Two of these carry the swinging frame of a desk pendulum, 200,000 a year. Heights count from the deck, on the upright's centre line.

- A horizontal steel stub axle, Ø2, rolls at height 108 and presses with 0.5 N. The owner lowers it in from above and lifts it out again.
- A Ø5.5 bead on the stub, outside the upright, must not pass through at that height.
- The frame swings inside, 7.5 mm from the upright's outer face at the nearest.
- The deck's socket is 29.7 x 3.3 at the top and 29.2 x 2.83 at 9.5 down, with springy lips. Its inner lip has a 0.4 barb, 7.7 to 9.5 down, sloped 45° below. A key 1.5 wide stands 1.3 in from the outer lip, 7 off the middle, to the left as seen from inside. Free depth is 12, but 11.4 at the inner face.
- It is in full view, and hands will knock it.

A glossy face and a snap fit both suit moulded ABS. The upright is moulded lying flat, with the gate on the tenon, which the deck hides.

The stub drops through a 4 mm slot and a round window into a seat 2.3 mm wide. The seat's floor is at 107, so the stub's centre is at 108. The narrow seat also stops the bead.

The blade is 2 mm thick and thickens over the lowest 30 mm to 3.2 at the deck. The weakest section is at the top of that taper: 20.4 mm³ with a lever of 95 mm, so about 9 N at the tip reaches 40 MPa. That is ample for the stub's 0.5 N, but a hard knock will bend it.

The tenon is 29 wide and 11.5 long, and tapers by 0.2. It has a lead-in, a groove with a 45° flank for the barb, and a notch for the key that widens toward the tip. A shallow crescent decorates the inner face.

The part in CadQuery (millimetres):

```python
"""Upright. Lies on its outer face, with the shoulders at y = 0."""

from math import radians, tan
import cadquery as cq

PLAY = 0.2
DRAFT = 1
UPRIGHT_H = 125
ROOT_W = 32
HEAD_W = 27
BLADE_T, ROOT_T, ROOT_H = 2, 3.2, 30
SLOT_W, WINDOW_D, WINDOW_UP = 4, 10, 5.5
SEAT_D = 2.3  # the stub's seat in the window's floor
CRESCENT_W, CRESCENT_UP, CRESCENT_IN, CRESCENT_OUT, CRESCENT_DEEP, HORN_W = 19, 3, 11.5, 16.5, 0.5, 1
TENON_W = 29
TENON_H = 11.5
LIP_H = 9.5
BARB = 0.4
BARB_H = 1.8
KEY_Y = 7
KEY_W = 1.5
KEY_MOUTH = 2.6
WIRE_D = 2
AXIS_UP = 108
LEAN = tan(radians(DRAFT))
TENON_TAPER = LEAN * TENON_H / 2

seat_y, head_y = AXIS_UP + (SEAT_D - WIRE_D) / 2, UPRIGHT_H - HEAD_W / 2
upright = (
    cq.Workplane("XY")
    .moveTo(-TENON_W / 2, -TENON_H)
    .lineTo(TENON_W / 2, -TENON_H)
    .lineTo(TENON_W / 2, 0)
    .lineTo(ROOT_W / 2, 0)
    .lineTo(HEAD_W / 2, head_y)
    .threePointArc((0, UPRIGHT_H), (-HEAD_W / 2, head_y))
    .lineTo(-ROOT_W / 2, 0)
    .lineTo(-TENON_W / 2, 0)
    .close()
    .extrude(ROOT_T)
)

# the notch for the socket's key
upright = upright.cut(
    cq.Workplane("XY", origin=(-KEY_Y, 0, 0))
    .polyline([(-KEY_MOUTH / 2, -TENON_H), (KEY_MOUTH / 2, -TENON_H), (KEY_W / 2, 0), (-KEY_W / 2, 0)])
    .close()
    .extrude(ROOT_T)
)

# The stub drops through the slot and the window into its seat
window_y = AXIS_UP + WINDOW_UP
upright = (
    upright
    .moveTo(0, window_y).circle(WINDOW_D / 2).cutBlind(ROOT_T)
    .moveTo(0, window_y + HEAD_W / 2).rect(SLOT_W, HEAD_W).cutBlind(ROOT_T)
    .moveTo(0, seat_y + SEAT_D / 2).slot2D(2 * SEAT_D, SEAT_D, 90).cutBlind(ROOT_T)
)

deep = BARB + TENON_TAPER + PLAY
groove_y = -LIP_H - TENON_TAPER
for profile in (
    # The blade thins above its root
    [(0, ROOT_T), (ROOT_H, BLADE_T), (UPRIGHT_H, BLADE_T), (UPRIGHT_H, ROOT_T)],
    # The tenon's taper, lead-in and groove for the barb, whose lower flank slopes at 45 degrees
    [(0, 0), (-TENON_H, TENON_TAPER), (-TENON_H, 0)],
    [(0, ROOT_T), (-TENON_H, ROOT_T), (-TENON_H, ROOT_T - TENON_TAPER)],
    [(-TENON_H, ROOT_T - 2 * BARB), (4 * BARB - TENON_H, ROOT_T), (-TENON_H, ROOT_T)],
    [
        (groove_y, ROOT_T),
        (groove_y + deep, ROOT_T - deep),
        (groove_y + BARB_H, ROOT_T - deep),
        (groove_y + BARB_H, ROOT_T),
    ],
):
    upright = upright.cut(cq.Workplane("YZ").polyline(profile).close().extrude(ROOT_W, both=True))

# A sunken crescent under the window
crescent = (
    cq.Workplane("XY", origin=(0, AXIS_UP + CRESCENT_UP, BLADE_T))
    .ellipse(CRESCENT_W / 2, CRESCENT_OUT)
    .ellipse(CRESCENT_W / 2 - HORN_W, CRESCENT_IN)
    .extrude(-CRESCENT_DEEP)
    .moveTo(0, HEAD_W / 2)
    .rect(HEAD_W, HEAD_W)
    .cutBlind(-CRESCENT_DEEP)
)

result = upright.cut(crescent)
```
